- The pinion sits on a worm gear motor and drives two gears of a ball feeder at once.
- All distances run from the motor's mounting face along its shaft.
- Shaft: 8 mm, 15 mm long, with a flat 3 mm from the axis that starts at 3 mm.
- The motor's plate ends at 2 mm. Two screw heads on it, 8 mm wide and 19.8 mm off the axis, end at 5.1 mm.
- Gears, module 1.25, 20 degrees: 116 teeth at 92.5 mm centres and 32 teeth at 40 mm. Both have their teeth from 6 to 14 mm.
- A fixed post ends at 14.4 mm, 11.5 mm off the axis.
- 1.1 N m at a jam, up to 77 rpm, both ways. Dry and dusty.
- Yearly need: 1,500.

Both centre distances give 32 teeth. The hard spot is the shaft's flat. At 1.1 N m it presses on the bore with about 30 MPa on average and twice that at its edge, close to what acetal yields at. Glass-filled nylon has more in hand, and moulding gives teeth and D-shaped bore in one step.

The bore is 7.97 mm, a light press on the shaft, and grips over 7.5 mm. Towards the motor it opens to about 8.5 mm as a lead-in. No screw is needed, because the fixed post stands 0.4 mm behind the pinion and stops it from creeping off. The web therefore lies on the post's side, as a closed face, and the recess opens towards the motor.

The 14 mm hub ends 1.2 mm short of the motor's plate, and the teeth clear the screw heads on it by 0.9 mm. Rim and web are 2 to 3 mm thick, so the part cools evenly.

CAD program (build123d, mm):

```python
"""Feed pinion. The motor's mounting face is z = 43, and its shaft points towards -z."""

import math
from build123d import *

DRAFT = 1.0
SLIGHT = 0.6  # draft on ribs, bosses and in bores
SHAFT_D = 8
GEAR_M = 1.25
PINION_TEETH = 32
GEAR_Z = 29
GEAR_TOP = 37
GEAR_WEB = 3
PLATE_Z = 41
Z = Vector(0, 0, 1)
ORIGIN = [(0, 0)]


def polar(r, angle, z=0):
    return Vector(r * math.cos(math.radians(angle)), r * math.sin(math.radians(angle)), z)


def lean(height, draft=DRAFT):
    return height * math.tan(math.radians(draft))


def outline(corners, inset=0.0):
    """The face inside a band laid anticlockwise round circles (x, y, r). r < 0 is a hollow corner, r = 0 a sharp one."""
    outward = [math.degrees(math.atan2(b[1] - a[1], b[0] - a[0]) - math.acos((a[2] - b[2]) / math.dist(a[:2], b[:2])))
               for a, b in zip(corners, corners[1:] + corners[:1])]
    bends = []
    for (x, y, r), a, b in zip(corners, outward[-1:] + outward, outward):
        if r == 0 or 0 < r < inset + 0.2:
            turn = (b - a + 180) % 360 - 180
            bends.append([Vector(x, y) + polar((r - inset) / math.cos(math.radians(turn / 2)), a + turn / 2)])
        else:
            turn = (b - a) % 360 if r > 0 else -((a - b) % 360)
            bends.append([Vector(x, y) + polar(r - inset, a + turn * k / 2) for k in range(3)])
    edges = []
    for bend, following in zip(bends, bends[1:] + bends[:1]):
        edges += [Edge.make_three_point_arc(*bend)] if len(bend) == 3 else []
        edges.append(Edge.make_line(bend[-1], following[0]))
    return Face(Wire(edges))


def oblong(x0, x1, y0, y1, r=0, inset=0.0):
    a, b, c, d = r if isinstance(r, tuple) else (r,) * 4
    return outline([(x0 + a, y0 + a, a), (x1 - b, y0 + b, b), (x1 - c, y1 - c, c), (x0 + d, y1 - d, d)], inset)


def disc(d, at=(0, 0)):
    return Face(Wire.make_circle(d / 2, Plane(at)))


def prism(face, z0, z1, draft=DRAFT, edge=0):
    """The face extruded from z0 to z1. It narrows by the draft on its way, and its far edge is rounded."""
    solid = Solid.extrude(Pos(0, 0, z0) * face, Z * (z1 - z0))
    if draft:
        solid = solid.draft([f for f in solid.faces() if abs(f.normal_at().Z) < 1e-6], Plane((0, 0, z0), z_dir=Z * (z1 - z0)), draft)
    return solid.fillet(edge, solid.edges().filter_by_position(Axis.Z, z1 - 1e-4, z1 + 1e-4)) if edge else solid


def peg(d, at, way, length, draft=0):
    plane = Plane(at, x_dir=-Z if abs(Vector(way).Z) < 1e-9 else None, z_dir=way)
    return Solid.make_cone(d / 2, d / 2 - lean(length, draft), length, plane) if draft else Solid.make_cylinder(d / 2, length, plane)


def pegs(d, spots, z0, z1, draft=SLIGHT):
    return [peg(d, (x, y, z0), Z * (z1 - z0), abs(z1 - z0), draft) for x, y in spots]


def cut(shapes):
    add(shapes, mode=Mode.SUBTRACT)


def pad(*sizes, **more):
    add(prism(*sizes, **more))


def pocket(*sizes, **more):
    cut(prism(*sizes, **more))


def boss(*sizes, **more):
    add(pegs(*sizes, **more))


def bore(*sizes, **more):
    cut(pegs(*sizes, **more))


def flank(module, teeth, r, backlash):
    """Half the angle of a 20 degree involute tooth at radius r."""
    involute = lambda a: math.tan(a) - a
    base = module * teeth / 2 * math.cos(math.radians(20))
    return math.degrees((math.pi / 2 - backlash / module) / teeth + involute(math.radians(20)) - involute(math.acos(min(base / r, 1))))


def tooth_edges(module, teeth, middles, backlash=0.15):
    """The edges of the teeth at those angles, each with the root that follows it."""
    pitch, edges = module * teeth / 2, []
    radii = (pitch - 1.25 * module, pitch, pitch + module)
    for middle in middles:
        rising, falling = ([polar(r, middle + way * flank(module, teeth, r, backlash)) for r in radii] for way in (-1, 1))
        following = polar(radii[0], middle + 360 / teeth - flank(module, teeth, radii[0], backlash))
        edges += [Edge.make_three_point_arc(*rising), Edge.make_line(rising[2], falling[2]), Edge.make_three_point_arc(*falling[::-1]), Edge.make_line(falling[0], following)]
    return edges


def spur(module, teeth, phase=0.0, backlash=0.15):
    return Face(Wire(tooth_edges(module, teeth, [phase + 360 * k / teeth for k in range(teeth)], backlash)))


def gear_wheel(teeth, phase, hub, end):
    """Teeth on a rim, a web on one side, and a hub that stands out to its end on the other."""
    back, front = (GEAR_Z, GEAR_TOP) if end > GEAR_Z else (GEAR_TOP, GEAR_Z)
    pad(spur(GEAR_M, teeth, phase), GEAR_Z, GEAR_TOP, 0)
    bore(GEAR_M * (teeth - 2.5) - 4.4, ORIGIN, front, back + math.copysign(GEAR_WEB, front - back), 2)
    boss(hub, ORIGIN, back, end)


with BuildPart() as pinion:
    gear_wheel(PINION_TEETH, 0, 14, PLATE_Z - 1.2)
    pocket((disc(SHAFT_D - 0.03) - oblong(-5, 5, 3, 5)).face(), GEAR_Z, PLATE_Z, 0)  # for the motor's 8 mm D shaft
    bore(SHAFT_D + 0.6, ORIGIN, PLATE_Z, GEAR_TOP - 0.5, 3)

result = pinion.part
```
